Each of a UAV's two tail panels ends at a hinge line, and needs a member there to close the panel and carry the hinges of its moving surface. That is 200 a year.

Measure y along the hinge line from the panel's upper end; the panel is 562 mm long. Measure x forward from the hinge pin. The space between the skins is 20.1 mm high at x 3 and grows slowly toward the front. Nothing may stand closer to the pin than x 3. The ribs come from ahead and can be cut to meet the part.

Three hinges sit at y 45, 345 and 520. Their leaves are 20 mm wide and 1.2 mm thick, and lie directly under the outer skin. Hardwood blocks for their screws are glued to the part's front face. The servo's rod loads the hinges with up to 80 N, mostly the middle one. The rear face is open to the weather and painted.

The hinges' loads enter through glued blocks, so the part needs a flat face and a good bond to both skins more than bending strength. A plain strip of 3 mm plywood gives that. It is 562 mm long and about 20 mm high, and fills the space from skin to skin, so each hinge's load passes into both skins close by.

It stands with its rear face 3 mm ahead of the pin, which leaves the hinge's knuckle free to turn.

Each leaf has to cross the strip to reach its block. Three notches in the edge under the outer skin, 20.2 mm wide and 1.2 mm deep, let the leaves lie flush under the skin. They also set the hinges' places along the span.

The outline and notches are laser-cut from flat sheet. Turned over, the same strip fits the other tail panel.

CAD program (build123d, mm):

```python
"""Tail rear spar, drawn flat: X is the brief's y, Y runs from the edge under the outer skin toward the inner skin,
and Z points forward from the middle of the thickness, which is at the brief's x 4.5."""

import math
from collections import namedtuple
from functools import cache
from itertools import accumulate
from build123d import *

GLUE = 0.1  # bond line
PLY = 3
TAIL_TOP = (((0, 0), (0, .026), (.09, .046), (.3, .046), (.6, .046), (.64, .046), (.676, .0414), (1, 0)), (3, 1, 2, 1))
TAIL_BOTTOM = (tuple((u, -v) for u, v in TAIL_TOP[0]), TAIL_TOP[1])
TAIL_SKIN = 0.8
EDGE_CUT = 8.3  # the trailing edge ends so many skin thicknesses short of its point
HINGE_AT = 0.75
BOOM_Y = 513
BOOM_Z = 491
TAIL_ROOT, TAIL_APEX, TAIL_CHORD = Vector(2262, BOOM_Y, BOOM_Z), Vector(2292, 0, 876), 328
TAIL = Plane(TAIL_APEX, x_dir=(TAIL_ROOT - TAIL_APEX).cross(Vector(1, 0, 0).cross(TAIL_ROOT - TAIL_APEX)),
             z_dir=Vector(1, 0, 0).cross(TAIL_ROOT - TAIL_APEX))  # y runs down the starboard leading edge
TAIL_SKIN_YS = (40, 602)
TAIL_BAY_Y = 397
HINGE, HINGE_GAP = (22, 20, 1.2, 4), 1.6  # leaf length, width, thickness, knuckle
ARM_TOP = 17


def side_edges(side, station, y, wall=0, end=1.0):
    """The top or bottom of a section at y, `wall` inside the skin, from the leading edge to `end` of the chord."""
    (points, degrees), (x0, z0, chord) = side, station
    (u0, v0), (u1, v1) = points[-2:]
    poles = [Vector(x0 + u * chord, y, z0 + v * chord) for u, v in (*points[:-1], (end, v0 + (v1 - v0) * (end - u0) / (u1 - u0)))]
    way = 1 if points[1][1] > points[0][1] else -1
    inward = [Vector(d.Z, 0, -d.X) * way for d in ((b - a).normalized() for a, b in zip(poles, poles[1:]))]
    poles = [p + (a + b) * (wall / (1 + a.dot(b))) for p, a, b in zip(poles, inward[:1] + inward, inward + inward[-1:])]
    runs = [poles[k:k + d + 1] for k, d in zip([0, *accumulate(degrees)], degrees)]
    return [Edge.make_line(*run) if len(run) == 2 else Edge.make_bezier(*run) for run in runs]


Panel = namedtuple("Panel", "top bottom station place skin")
FIN = Panel(TAIL_TOP, TAIL_BOTTOM, lambda y: (0, 0, TAIL_CHORD), TAIL.location, TAIL_SKIN)
Surface = namedtuple("Surface", "name panel ends horn hinges lean ahead arm throw")
RUDDERVATOR = Surface("Ruddervator", FIN, (TAIL_SKIN_YS[0] + 1.5, TAIL_SKIN_YS[1] - 1.5), TAIL_BAY_Y + ARM_TOP + 3, (85, 385, 560), 14, 98, 90, (-25, 25))


def chord_x(panel, part, y):
    x0, _, chord = panel.station(y)
    return x0 + part * chord


def edge_x(panel, y):
    return chord_x(panel, 1, y) - EDGE_CUT * panel.skin


def hinge_x(panel, y):
    return chord_x(panel, HINGE_AT, y)


@cache
def surface_section(surface, y):
    """A control surface's section at y: its hinge, the middle lines of its sheets and of the fixed spar, and the room inside."""
    panel = surface.panel
    top, bottom = ((lambda wall, side=side: side_edges(side, panel.station(y), y, wall)[-1]) for side in (panel.top, panel.bottom))

    def meet(line, point, way=Vector(0, 0, 1)):
        return point + way * ((line @ 0 - point).cross(line % 0).Y / way.cross(line % 0).Y)

    middle, inside, aft = panel.skin / 2, panel.skin + GLUE, top(0) % 0
    axis = meet(top(inside + HINGE[3] / 2), Vector(hinge_x(panel, y), y, 0))
    up, edge = Vector(-aft.Z, 0, aft.X), Vector(edge_x(panel, y), y, 0)
    down = Vector(math.sin(math.radians(surface.lean)), 0, -math.cos(math.radians(surface.lean)))
    back = Vector(-down.Z, 0, down.X)
    front, rear, fixed = axis + back * 2.6, axis + back * (2.6 + PLY), axis - (3, 0, 0)
    room = rear + back * GLUE
    return {
        "axis": [axis],
        "upper skin": [meet(top(middle), axis + aft * (HINGE_GAP / 2), up), meet(top(middle), edge)],
        "lower skin": [meet(bottom(middle), meet(bottom(inside), front, down) - (0.3, 0, 0)), meet(bottom(middle), edge)],
        "spar": [meet(top(inside), rear, down) - back * (PLY / 2), meet(bottom(inside), front, down) + back * (PLY / 2)],
        "room": [meet(top(inside), room, down), meet(top(inside), edge - (10, 0, 0)), meet(bottom(inside), edge - (10, 0, 0)), meet(bottom(inside), room, down)],
        "fixed spar": [meet(side(inside), fixed) - (PLY / 2, 0, 0) for side in (top, bottom)],
        "fixed skins": [meet(top(0), axis - aft * (HINGE_GAP / 2), up), meet(bottom(0), fixed)]}


def sheet_of(surface, what, ends=None):
    """The middle plane of one of a surface's flat sheets, x along its first long edge, and its corners in that plane."""
    (a, d), (b, c) = (surface_section(surface, y)[what] for y in ends or surface.ends)
    plane = Plane(a, x_dir=b - a, z_dir=(b - a).cross(d - a))
    return plane, [tuple(plane.to_local_coords(p))[:2] for p in (a, b, c, d)]


surfaces = [RUDDERVATOR]
what = "fixed spar"
ends = TAIL_SKIN_YS

plane, outline = sheet_of(surfaces[0], what, ends)
depth = HINGE[2] / abs(plane.y_dir.dot(sheet_of(surfaces[0], "upper skin")[0].z_dir))
with BuildPart() as spar:
    with BuildSketch():
        Polygon(*outline, align=None)
        with Locations([(plane.to_local_coords(surface_section(s, y)["axis"][0]).X, 0) for s in surfaces for y in s.hinges]):
            Rectangle(HINGE[1] + 2 * GLUE, 2 * depth, mode=Mode.SUBTRACT)
    extrude(amount=PLY / 2, both=True)

result = spar.part
```
